- Guides the upright 12 mm rod of a sprung rear castor on a delivery robot; 400 a year.
- Datum: rod axis at the chassis plate's top; x outward.
- Chassis plate: 26 mm hole round the axis, M5 threads 22 mm ahead of it and behind it.
- Rod: runs in two bought plastic bushes, 14 mm outside, 9 long with a 20 x 1 flange, pressed into H7 holes. The lower one's flange faces down into the plate's hole.
- Spring: 18 mm across, round the rod, from z 14 to z 64, where it needs a seat. It pushes up with 41 to 56 N.
- At the end of its 14 mm stroke the rod strikes the lower flange, with up to 225 N.
- Side drag of 28 N acts at the floor, 66 mm below the datum. The castor touches the floor 16 mm off the rod's axis.
- Room: 22 mm inward to the battery's strap, 35 outward, 30 ahead and behind, 90 up. From 28 mm behind the axis on, an ear of the battery's tray leaves only 10 inward.
- Floor water and dirt reach it.

Two guides in line, a spring seat and a foot can all come from one strip. I bend 4 mm S235 into a C, 68 mm high, with its back 20 mm outboard of the rod, so the spring slips in from the open side. The upper flange's underside lies at z 64 and seats the spring.

Both bush holes are reamed in line after bending, since bend errors would otherwise make the rod bind. At the end stop the floor pushes with the flange's 225 N and the spring's 56 N, 281 N in all. The bushes' middles are 61 mm apart and the floor has come 14 mm nearer, so drag and offset together put at most (28 x 56 + 281 x 16) / 61 = 99 N on the upper one, about 1 MPa in its bore.

The foot is 58 mm wide to take the screws; above it the bracket narrows to 28. The foot's inner corners need their 9 mm radius: it keeps the rear one 1 mm clear of the tray's ear, which a square corner would hit. At the end stop, 225 N bends the foot between screws 44 mm apart: 2.5 N m on the 15 mm of flat left beside the bush hole, about 62 MPa. Powder coating keeps rust off; both bush holes are plugged for it, since a coat 0.1 mm thick would spoil their H7 fit.

The model, in CadQuery:

```python
"""Rod bracket. A C that stands on the chassis plate; the holes for its two bushes are reamed in line."""

import cadquery as cq

CLEAR = {3: 3.4, 4: 4.5, 5: 5.5, 6: 6.6, 8: 9, 10: 10.5}
BRACKET_T, BRACKET_H, BRACKET_W, BRACKET_WEB, BRACKET_TOE, BRACKET_SCREWS = 4, 68, (58, 28), 20, 13, [(0, -22), (0, 22)]  # wide at the foot, narrow on top
BUSH_D = 14

t, (wide, narrow) = BRACKET_T, BRACKET_W
edge = [(wide / 2, 0), (wide / 2, 4 * t), (narrow / 2, BRACKET_H - 4 * t), (narrow / 2, BRACKET_H)]
outline = (
    cq.Workplane("YZ")
    .polyline(edge + [(-y, z) for y, z in edge[::-1]])
    .close()
    .extrude(wide, both=True)
)

bracket = (
    cq.Workplane("XZ")
    .moveTo(-BRACKET_TOE, 0)
    .lineTo(BRACKET_WEB - t, 0)
    .tangentArcPoint((2 * t, 2 * t))
    .lineTo(BRACKET_WEB + t, BRACKET_H - 2 * t)
    .tangentArcPoint((-2 * t, 2 * t))
    .lineTo(-BRACKET_TOE, BRACKET_H)
    .lineTo(-BRACKET_TOE, BRACKET_H - t)
    .lineTo(BRACKET_WEB - t, BRACKET_H - t)
    .tangentArcPoint((t, -t))
    .lineTo(BRACKET_WEB, 2 * t)
    .tangentArcPoint((-t, -t))
    .lineTo(-BRACKET_TOE, t)
    .close()
    .extrude(wide / 2, both=True)
    .intersect(outline)
    .edges("|Z and <X")
    .fillet(9)
    .cut(cq.Workplane("XY").circle(BUSH_D / 2).extrude(BRACKET_H))
    .cut(cq.Workplane("XY").pushPoints(BRACKET_SCREWS).circle(CLEAR[5] / 2).extrude(t))
)

result = bracket
```
